- Job: hold the ball bearing at one end of a sweeper's brush roller in a swinging steel arm.
- Datum: outer face of the arm, outward positive.
- Arm: 5 mm plate with a 62.4 mm hole, and four 6.6 mm holes on a 77 mm circle. M6 × 14 screws come from the inner side.
- Bearing: 6204-2RS, sealed on both sides, 47 mm outside, 14 mm wide, from -6 to +8 mm. Its inner ring turns and is up to 29 mm across.
- A 26 mm shaft collar comes in from the roller side. A roller flange ends at -18 mm.
- A pulley's 44 mm hub begins at +15 mm. Its 27 mm nose reaches in to the bearing's inner ring at +8 mm.
- Radial load with a jammed belt: 500 N.
- Dust, string and water.
- 400 a year.

The arm is only 5 mm thick and the bearing 14 mm wide, so the housing has to give the seat its depth. I turn it from 6061-T6.

A 62 mm spigot centres it in the arm and reaches 10 mm inward. There a 4 mm lip with a 38 mm bore stops the outer ring and stays clear of both inner ring and shaft collar. The seat is bored to 46.98 mm, a light press fit. A groove at +8 mm takes a circlip on the other side of the bearing.

The 92 mm flange is 13 mm thick, so the housing ends 2 mm short of the pulley's hub; only the pulley's nose enters the bore. The screws pass the arm and find 9 mm of thread, one and a half diameters, which suits aluminium. Tapping the flange also keeps nuts away from the pulley.

The part in build123d (millimetres):

```python
"""Bearing housing. z runs outward from the sweeper's middle; the arm's outer face lies at z = 266."""

import math
from build123d import *

FAR = 1500  # a cut that runs right through
CRADLE_X = 261
CRADLE_T = 5
CRADLE_OUT = CRADLE_X + CRADLE_T
ROLLER_BEARING, HOUSING_PCD, HOUSING_OUT, CIRCLIP_GROOVE = 260, 77, 279, (49.5, 274, 275.85)  # 6204 and DIN 472
HOUSING = [(38, 256), (62, 256, 0.5), (62, CRADLE_OUT), (92, CRADLE_OUT), (92, HOUSING_OUT, 1), (46.98, HOUSING_OUT, 0.5), (46.98, ROLLER_BEARING), (38, ROLLER_BEARING)]
DOWN = (Align.CENTER, Align.CENTER, Align.MAX)


def sin(degrees):
    return math.sin(math.radians(degrees))


def cos(degrees):
    return math.cos(math.radians(degrees))


def ring_of(diameter, count, start=0):
    return [(diameter / 2 * cos(start + 360 * k / count), diameter / 2 * sin(start + 360 * k / count)) for k in range(count)]


def rounded(corners):
    """An outline through corners (u, v, radius)."""
    points = [c[:2] for c in corners]
    clockwise = sum(a[0] * b[1] - a[1] * b[0] for a, b in zip(points, points[1:] + points[:1])) < 0
    with BuildSketch() as outline:
        Polygon(*(points[::-1] if clockwise else points), align=None)
        for u, v, *radius in corners:
            if radius and radius[0]:
                fillet(outline.vertices().sort_by_distance((u, v, 0))[0], radius[0])
    return outline.sketch


def chamfered(corners):
    """Points (radius, height) of a half section that is given as (diameter, height, chamfer)."""
    points, out = [Vector(c[0] / 2, c[1]) for c in corners], []
    for k, corner in enumerate(corners):
        here, size = points[k], corner[2] if len(corner) > 2 else 0
        out += [here + (points[n % len(points)] - here).normalized() * size for n in (k - 1, k + 1)] if size else [here]
    return [(p.X, p.Y) for p in out]


def half_section(corners):
    """The face that is revolved about z."""
    return Plane.XZ * rounded(chamfered(corners))


def drill(places, diameter, depth=None):
    """Holes in the piece that is being built: down from each place, or right through."""
    with Locations(*places):
        Cylinder(diameter / 2, depth or FAR, align=DOWN if depth else Align.CENTER, mode=Mode.SUBTRACT)


def groove(diameter, start, end, inside=False):
    """In the round piece that is being built: a groove down to that diameter."""
    other = 0 if inside else diameter + 20
    revolve(half_section([(other, start), (diameter, start), (diameter, end), (other, end)]), Axis.Z, mode=Mode.SUBTRACT)


with BuildPart() as housing:
    revolve(half_section(HOUSING), Axis.Z)
    groove(*CIRCLIP_GROOVE, inside=True)
    drill(ring_of(HOUSING_PCD, 4, 45), 6)

result = housing.part
```
